- Closes an opening in the side of an AGV's painted ABS shell, behind which fuses and switches are serviced.
- Datum: the opening's centre. The opening is 170 mm long and 62 mm high, in a flat wall 5.2 mm thick.
- Four M3 threaded inserts sit in the wall at ±97 mm along and ±27 mm up.
- A light groove starts 42 mm below the centre; the shell's rounded top edge starts 41 mm above it.
- The bumper stands 15 mm outside the shell, and nothing may reach past it.
- Dusty but dry halls. Opened by service staff with a hex key.
- Should not stand out from the shell. 400 a year.

A flat cover outside the wall needs no rebate in the shell. I make it 210 × 74 mm: it laps the opening by 20 mm at each end, where the inserts are, and by 6 mm above and below. That height stays between the groove and the rounded edge.

It is 2 mm ABS, cut on a CNC router, as a laser would melt the edges and give off toxic fumes. It is painted together with the shell, so colour and gloss match, and as both are ABS they move alike with heat. No tool is needed for 400 a year.

Four 3.4 mm holes take M3 button-head screws, and cover and heads together stand under 4 mm proud, well inside the bumper. The corners have an 8 mm radius. There is no seal, which suits dry halls; fine dust can still creep in along the long edges.

The model, in OpenSCAD:

```openscad
// Hatch cover.

$fn = 96;

clear_m3 = 3.4;
hatch_cover = [210, 74, 2];
corner_r = 8;
corners = [[1, -1], [-1, -1], [-1, 1], [1, 1]];
eps = 0.01;

function grid_of(across, along, at = [0, 0]) =
    [for (s = corners) [at[0] + s[0] * across / 2, at[1] + s[1] * along / 2]];

cover_holes = grid_of(hatch_cover[0] - 16, hatch_cover[1] - 20);

module rounded_rectangle(size, r) {
    offset(r = r)
        square([size[0] - 2 * r, size[1] - 2 * r], center = true);
}

// Round holes through a plate of thickness t.
module pierce(d, spots, t) {
    for (spot = spots)
        translate([spot[0], spot[1], -eps])
            cylinder(d = d, h = t + 2 * eps);
}

difference() {
    linear_extrude(height = hatch_cover[2])
        rounded_rectangle(hatch_cover, corner_r);
    pierce(clear_m3, cover_holes, hatch_cover[2]);
}
```
